A robot that steers by driving its left and right wheels at different speeds scrubs its tyres sideways in every turn. Its plastic rims are ready; the tyre is not.

1. The rim has two seats, 49.2 mm in diameter and 2.3 mm wide. Each lies between a 0.8 mm high ridge on the inside and a 52 mm flange, 1.4 mm thick, on the outside. The flanges' outer faces are 26 mm apart.
2. Finished diameter 65 mm, and no wider than the rim.
3. Load 4.3 N a wheel, on dry vinyl and wood. At a friction of 0.7 the floor returns up to 0.1 N m, and the tyre must not slip on its rim.
4. It is fitted by hand, without glue.
5. 8,000 a year.

Fitting by hand without glue means that the tyre must hold by its own stretch. The beads have a 47.2 mm bore on a 49.2 mm seat, 4 % of stretch, and snap in behind the ridges. With rubber of about 3 MPa, two beads of 2.2 x 2 mm press with some 7 N; at a friction of 0.7 and a radius of 24.6 mm they hold 0.12 N m. That is a modest margin over 0.1, to be tried on a sample.

I make it a hollow shell in natural rubber, with 2.1 mm sidewalls and a 2.7 mm tread. It is compression-moulded, with four segments round the tread. To come off the core, the bore must stretch from 47.2 to 59.6 mm, or 26 %, which this rubber takes easily.

Five round grooves and thirty bent cross grooves part the tread into blocks with edges both ways, for driving and for scrubbing. They are at most 1.1 mm deep, which leaves 1.6 mm beneath, and with their 15 degree sides the soft rubber pulls out of the mould.

The model, in CadQuery:

```python
"""Tyre. A hollow shell about Z, with its middle at z = 0."""

import math
import cadquery as cq

TYRE_D = 65
TYRE_W = 26
RIM_D = 52
RIM_SEAT_D = 49.2
RIM_FLANGE = 1.4
RIM_RIDGE = 0.8  # keeps each bead against its flange
TYRE_STRETCH = 2  # the beads snap over the ridges and grip their seats by this much
BEAD_W = 2.2
SIDEWALL = 2.1
TREAD_T = 2.7
SHOULDER_R = 1.3
SIDE_BULGE = 0.3
TREAD_BLOCKS = 30
GROOVE_W = 0.8  # at the floor
GROOVE_DRAFT = 15
GROOVE_DEPTH = 1.1
CROSS_DEPTH = 0.9
GROOVE_PITCH = 3.9
GROOVE_COUNT = 5
CROSS_KNEE = 2.8
CROSS_SWING = 1


def tyre_hollow():
    """Half of the tyre's inside as (r, z), from the bead's toe to the back of the tread."""
    bore, toe = (RIM_SEAT_D - TYRE_STRETCH) / 2, TYRE_W / 2 - RIM_FLANGE - BEAD_W
    wall, crown = TYRE_W / 2 - SIDEWALL, TYRE_D / 2 - TREAD_T
    return [(bore, toe), (RIM_SEAT_D / 2 + RIM_RIDGE + 0.2, toe), (crown - 1.8, wall), (crown - 0.8, wall), (crown, wall - 0.8)]


crown, bore, lip = TYRE_D / 2, (RIM_SEAT_D - TYRE_STRETCH) / 2, RIM_D / 2 + 0.05
side, edge, bead = TYRE_W / 2, TYRE_W / 2 - SIDE_BULGE, TYRE_W / 2 - RIM_FLANGE
draft = math.tan(math.radians(GROOVE_DRAFT))

half = [*tyre_hollow()[::-1], (bore, bead), (lip, bead), (lip, edge)]
inside = [(r, -z) for r, z in half[::-1]] + half
section = cq.Sketch()
for start, end in zip(inside, inside[1:]):
    section.segment(start, end)
section = (
    section.arc((lip, edge), ((lip + crown) / 2, side), (crown, edge))
    .segment((crown, edge), (crown, -edge))
    .arc((crown, -edge), ((lip + crown) / 2, -side), (lip, -edge))
    .assemble(tag="section")
    .vertices(">X", tag="section")
    .fillet(SHOULDER_R)
    .reset()
    .push([(crown, (i - (GROOVE_COUNT - 1) / 2) * GROOVE_PITCH) for i in range(GROOVE_COUNT)])
    .trapezoid(GROOVE_W + 4 * GROOVE_DEPTH * draft, 2 * GROOVE_DEPTH, 90 - GROOVE_DRAFT, angle=90, mode="s")
    .reset()
)
tyre = cq.Workplane("XZ").placeSketch(section).revolve(360, (0, 0, 0), (0, 1, 0))

wave = [(-side - 1, -1.4 * CROSS_SWING), (-CROSS_KNEE, CROSS_SWING), (CROSS_KNEE, -CROSS_SWING), (side + 1, 1.4 * CROSS_SWING)]
outline = [(a, b - GROOVE_W / 2) for a, b in wave] + [(a, b + GROOVE_W / 2) for a, b in wave[::-1]]
floor = cq.Wire.makePolygon([cq.Vector(crown - CROSS_DEPTH, -b, a) for a, b in outline], close=True)
top = floor.offset2D(2 * CROSS_DEPTH * draft, "intersection")[0].translate(cq.Vector(2 * CROSS_DEPTH, 0, 0))
cross_groove = cq.Solid.makeLoft([floor, top])
cross_grooves = (
    cq.Workplane("XY")
    .polarArray(0, 0, 360, TREAD_BLOCKS)
    .eachpoint(lambda loc: cross_groove.moved(loc))
)

result = tyre.cut(cross_grooves)
```
